Design the cantilever arm that carries a liquid handler's tool column over the bed. Datum: centre of the root face, x along the arm, y towards the column, z up.

- Root: a plate with four M4 screws at y ±25.5, z ±20. A 10 mm lead screw runs along the axis.
- Rail: 24 mm wide, 410 mm long, seated at y -24 and facing +y, with ten M4 holes from x 42 to 402.
- Carriage: 40 mm high inside the arm, out to y 20. Its neck, 62 long and 24 high, leaves on the +y side. Its centre travels from x 52 to 392, and the arm must stop it there.
- End cap at x 464: its tongue rests at z -24, with two M3 screws from below at x 459, y ±14.
- Home sensor, M5 x 0.5, from below at x 23, y 10.

Worst load is 67 N upwards at x 439, y 55. We need 300 a year.

The arm needs one constant section with a rail seat, screw channels and room for a carriage, so I extrude it in 6063-T6, saw it and mill the root end square.

The section is 60 x 54 mm. Most walls are 3 mm; the rail's wall is 6 mm, which gives its M4 screws 6 mm of thread. Four open channels in the corners take the root screws without deep drilling from solid.

The neck leaves through a milled slot 402 mm long, the 62 mm neck plus 340 mm of travel, so the slot's ends are the stops. It is 31 mm high: 3.5 mm clear above and below the neck, and just inside the corner channels.

With I about 330,000 mm⁴, 67 N at 439 mm bends the arm 67 x 439³ / (3 x 69,000 x 330,000) = 0.08 mm. Twist is the weaker side, because the slot opens the section. It stops short of both ends, which stay closed, but the twist has to be measured.

CAD program (FreeCAD, mm):

```python
"""Y arm."""

import FreeCAD as App
import Part
from FreeCAD import Vector
from math import cos, radians, sin, tan

X, Y, Z = Vector(1, 0, 0), Vector(0, 1, 0), Vector(0, 0, 1)
BOTH = (-1, 1)
CORE = {4: 3.3}
CLEAR = {3: 3.4}
ARM_L, ARM_W, ARM_H, ARM_T, ARM_SEAT = 464, 60, 54, 3, -24
PLATE_T = 6
Y_CARRIAGE_L = 62
Y_RANGE = (-4, 336)
SENSOR_D = 5
CARRIAGE_X = 56
ARM_SCREWS = [(y, z) for y in (-25.5, 25.5) for z in (-20, 20)]


def rounded_rectangle(width, height, r, centre=(0, 0)):
    """A face in XY with rounded corners."""
    x, y = width / 2 - r, height / 2 - r
    arcs = []
    for cx, cy, start in ((x, y, 0), (-x, y, 90), (-x, -y, 180), (x, -y, 270)):
        arcs.append(Part.Arc(*[Vector(cx + r * cos(radians(start + a)), cy + r * sin(radians(start + a)), 0)
                               for a in (0, 45, 90)]))
    edges = []
    for i, arc in enumerate(arcs):
        edges.append(arc.toShape())
        edges.append(Part.LineSegment(arc.EndPoint, arcs[(i + 1) % 4].StartPoint).toShape())
    return Part.Face(Part.Wire(edges)).translated(Vector(*centre, 0))


def screw_port(centre, d, toward):
    """An extruded screw channel at the tap's core size, open over 60 degrees."""
    x, y = centre
    r, mouth = CORE[d] / 2, 1.2 * d
    dx, dy = toward * r * cos(radians(30)), r * sin(radians(30))
    a, b = Vector(x + dx, y + dy, 0), Vector(x + dx, y - dy, 0)
    m, n = [Vector(x + toward * mouth, y + s * mouth * tan(radians(30)), 0) for s in BOTH]
    return Part.Face(Part.Wire([
        Part.Arc(a, Vector(x - toward * r, y, 0), b).toShape(),
        Part.LineSegment(b, m).toShape(),
        Part.LineSegment(m, n).toShape(),
        Part.LineSegment(n, a).toShape(),
    ]))


def arm_section():
    """The extrusion's profile in XY, its x along the arm's Y and its y along Z."""
    cavity = Part.makePlane(ARM_W / 2 - ARM_T - ARM_SEAT, ARM_H - 2 * ARM_T, Vector(ARM_SEAT, ARM_T - ARM_H / 2, 0))
    cavity = cavity.cut([rounded_rectangle(7.6, 8, 1, p) for p in ARM_SCREWS])
    section = rounded_rectangle(ARM_W, ARM_H, 2).cut(cavity)
    for y, z in ARM_SCREWS:
        section = section.cut(screw_port((y, z), 4, 1 if y < 0 else -1))
    return section.Faces[0]


arm = arm_section().extrude(Z * ARM_L)
arm.Placement = App.Placement(Vector(), App.Rotation(Vector(1, 1, 1), 120))

# the slot's ends stop the carriage
slot = rounded_rectangle(Y_CARRIAGE_L + Y_RANGE[1] - Y_RANGE[0], 31, 3.5).extrude(Z * ARM_T)
slot.Placement = App.Placement(Vector(CARRIAGE_X + sum(Y_RANGE) / 2, ARM_W / 2, 0), App.Rotation(X, 90))
cuts = [slot]

# Arm screws
cuts += [Part.makeCylinder(4 / 2, 20 - PLATE_T + 1.5, Vector(0, y, z), X) for y, z in ARM_SCREWS]
# Y rail screws
cuts += [Part.makeCylinder(4 / 2, ARM_W / 2 + ARM_SEAT, Vector(42 + 40 * i, -ARM_W / 2, 0), Y) for i in range(10)]
# Arm cap screws
cuts += [Part.makeCylinder(CLEAR[3] / 2, ARM_T, Vector(ARM_L - 5, s * 14, -ARM_H / 2)) for s in BOTH]
# Y sensor
cuts.append(Part.makeCylinder(SENSOR_D / 2, ARM_T, Vector(23, 10, -ARM_H / 2)))

result = arm.cut(cuts).removeSplitter()
Part.show(result)
```
